- Left wall of a rising screed head; ties lift, tool and laser receiver together. 300 a year; splashes.
- Datum: lift axis, underside of the base plate; (y forward, z up), mm.
- Base and crown plates end at its inner face: M5 at y −17.5 and 15.5, z 6 and 207.5.
- Tool tongue: M6 at y 28.5, z 53 and 71. The tool, 78 ahead of the axis, can be pushed up at its outer edge; this wall then takes up to 570 N.
- A 1.5 sheet cover wraps the edges. Its outside runs (36, 0), (36, 332), (−106, 332), (−159, 385), (−207, 385), (−207, 303), and must be fixed to the wall. The laser receiver is screwed to the cover's rear, between the walls.
- Tilt sensor inside: M4 at y −181 and −151, z 342.
- A fixed carriage lies behind y −31, up to z 301 when the head is down.
- Wall and cover end flush, 6 outside the base plate.

Receiver and tool must not shift against each other, so one plate runs from the base up beside the receiver without a joint. The cover holds the receiver, so the cover's M3 screws do lie between; at 170 g it loads them with under 2 N, which their clamping holds. It is laser-cut from 6061 and anodised black.

The outline follows the cover 1.5 mm inside its outer face. Its corners are rounded at 3 mm. At (−106, 332) the sheet turns the outside of its bend to the plate, also at 3 mm, and the two fit. The other three bends turn their inside to it, at 1.5 mm, which leaves gaps of up to 0.6 mm there. The rear edge of the leg stands 2 mm clear of the carriage. The arm to the receiver starts at z 303, again 2 mm clear with the head fully down.

At 6 mm the plate takes M3 threads in its edges with 1.5 mm of metal on each side. Eight of them hold the cover, so it needs no flanges.

The tool's push acts 49.5 mm ahead of the M6 pair: 570 N × 49.5 / 18 gives about 1,570 N forward or back on each screw. With its half of the push, 285 N upward, each takes about 1,590 N. Clamping alone may not hold that, so slip here is to be tested. The tilt sensor sits on the same plate, so it reads the pitch that tool and receiver share.

The model, in build123d:

```python
"""Sensor cheek, drawn where it stands in the machine: x across from the middle, y forward from the machine's rear, z up from the floor.

The brief's datum lies at y 591, z 42.
"""

from functools import cache
from build123d import *

PITCH = {3: 0.5, 4: 0.7, 5: 0.8, 6: 1, 8: 1.25, 16: 1.5}
CLEAR = {3: 3.4, 4: 4.5, 5: 5.5, 6: 6.6, 8: 9}
WAYS = {"+X": (1, 0, 0), "-X": (-1, 0, 0), "+Y": (0, 1, 0), "-Y": (0, -1, 0), "+Z": (0, 0, 1), "-Z": (0, 0, -1)}
SIDES = (1, -1)  # right, left
PLATE = 10  # frame plates


def seats(way, level, points):
    """Places on a face square to an axis, their z pointing out of the work; points give the other two coordinates."""
    k = "XYZ".index(way[1])
    return [Plane((*p[:k], level, *p[k:]), x_dir=(0, 1, 0) if k == 0 else (1, 0, 0), z_dir=WAYS[way]).location for p in points]


def paired(points):
    return [(side * x, y) for side in SIDES for x, y in points]


def grid(xs, ys):
    return [(x, y) for x in xs for y in ys]


def flanks(x, points):
    """The same places on the right and on the left flank."""
    return seats("+X", x, points) + seats("-X", -x, points)


def below(places, depth):
    return [place * Pos(0, 0, -depth) for place in places]


DECK_Z = 221
BODY_FRONT = 503
BEAM_T = 20
BEAM_FACE = BODY_FRONT + BEAM_T
RAIL_H = 28
RAIL_SEAT = BEAM_FACE - 1
CARRIER_H = 16
CARRIER_R = 38
CARRIAGE_Y = RAIL_SEAT + RAIL_H
CARRIAGE_FACE = CARRIAGE_Y + PLATE
BRIDGE_Z = DECK_Z + 2 * CARRIER_R + CARRIER_H
LIFT_Y = 591
LIFT = (-30, 70)
SLIDE_HALF, SLIDE_FRONT, SLIDE_LOW, SLIDE_TOP = 43, 612, 124, 212
LIFT_HALF, LIFT_REAR, BASE_T, CROWN_T = SLIDE_HALF + 1, CARRIAGE_FACE + 2, 12, 15
BASE_TOP, CROWN_LOW = SLIDE_LOW - LIFT[1], SLIDE_TOP - LIFT[0]
BASE_LOW = BASE_TOP - BASE_T
COLUMN_HALF, COLUMN_REAR, COLUMN_TOP, COLUMN_DEEP, COLUMN_T = 50, 384, 427, 48, 1.5
CHEEK_T = COLUMN_HALF - LIFT_HALF
HOOD_TOP, HOOD_FRONT, ARCH_Z = 374, 627, BRIDGE_Z - LIFT[0] + 2
BROW_RUN = COLUMN_TOP - HOOD_TOP
TILT_AT = (425, 384)
TILT_HOLES = grid((-15, 15), [0])
CASE_LOW = 88
CASE_TOP = 120
TONGUE_REAR = SLIDE_FRONT + 1
CHEEK_SCREWS = flanks(COLUMN_HALF, grid((LIFT_Y - 17.5, LIFT_Y + 15.5), (BASE_LOW + BASE_T / 2, CROWN_LOW + CROWN_T / 2)))
TONGUE_SCREWS = flanks(COLUMN_HALF, grid([TONGUE_REAR + 6.5], (CASE_LOW + 7, CASE_TOP - 7)))
CHEEK_X = COLUMN_HALF - CHEEK_T / 2
COLUMN_SCREWS = seats("-Y", COLUMN_REAR, paired(grid([CHEEK_X], (353, 405)))), seats("+Z", HOOD_TOP, paired(grid([CHEEK_X], (505, 600)))), seats("+Y", HOOD_FRONT, paired(grid([CHEEK_X], (60, 150, 240, 330))))
TILT_SCREWS = seats("-X", -COLUMN_HALF, [(TILT_AT[0] + y, TILT_AT[1] + z) for y, z in TILT_HOLES])


def half_section(points):
    """Half the section of a round piece, as (diameter, z) corners."""
    with BuildSketch(Plane.XZ) as section:
        Polygon(*[(d / 2, z) for d, z in points], align=None)
    return section.sketch


def bore(places, d, depth, lead_in=0):
    """Plain holes; a lead-in breaks the mouth."""
    mouth = [(d + 2 * lead_in, 0), (d, -lead_in)] if lead_in else [(d, 0)]
    with Locations(*places):
        add(Solid.revolve(half_section([(0, 0), *mouth, (d, -depth), (0, -depth)]).face(), 360, Axis.Z), mode=Mode.SUBTRACT)


def tapped(places, m, depth):
    """Blind threads: the tap drill goes two pitches deeper and ends in its point."""
    core, floor = m - PITCH[m], depth + 2 * PITCH[m]
    with Locations(*places):
        add(Solid.revolve(half_section([(0, 0), (m, 0), (m, -depth), (core, -depth), (core, -floor), (0, -floor - 0.3 * core)]).face(), 360, Axis.Z), mode=Mode.SUBTRACT)


def beside(points, t):
    """The line that runs t to the left of an open polyline."""
    points = [Vector(p) for p in points]
    normals = [(b - a).normalized().rotate(Axis.Z, 90) for a, b in zip(points, points[1:])]
    return [p + (m + n) * (t / (1 + m.dot(n))) for p, m, n in zip(points, [normals[0], *normals], [*normals, normals[-1]])]


def column_line():
    """The outside of the column's cover, from the foot of its front over the top to the foot of its rear."""
    brow = COLUMN_REAR + COLUMN_DEEP
    return [(HOOD_FRONT, BASE_LOW), (HOOD_FRONT, HOOD_TOP), (brow + BROW_RUN, HOOD_TOP), (brow, COLUMN_TOP), (COLUMN_REAR, COLUMN_TOP), (COLUMN_REAR, ARCH_Z)]


@cache
def cheek():
    edge = beside(column_line(), COLUMN_T)
    with BuildPart() as plate:
        with BuildSketch(Plane.YZ.offset(LIFT_HALF)) as outline:
            Polygon((LIFT_REAR, BASE_LOW), *edge, (LIFT_REAR, ARCH_Z), align=None)
            for corner in (*edge[1:-1], (LIFT_REAR, ARCH_Z)):
                fillet(outline.vertices().sort_by_distance(corner)[0], 2 * COLUMN_T)
        extrude(amount=CHEEK_T)
        bore(CHEEK_SCREWS[:4], CLEAR[5], CHEEK_T)
        bore(TONGUE_SCREWS[:2], CLEAR[6], CHEEK_T)
        tapped([seat for row in COLUMN_SCREWS for seat in below(row[:len(row) // 2], COLUMN_T)], 3, 8)
    return plate.part


with BuildPart() as plate:
    add(mirror(cheek(), Plane.YZ, mode=Mode.PRIVATE))
    bore(TILT_SCREWS, CLEAR[4], CHEEK_T)

result = plate.part
```
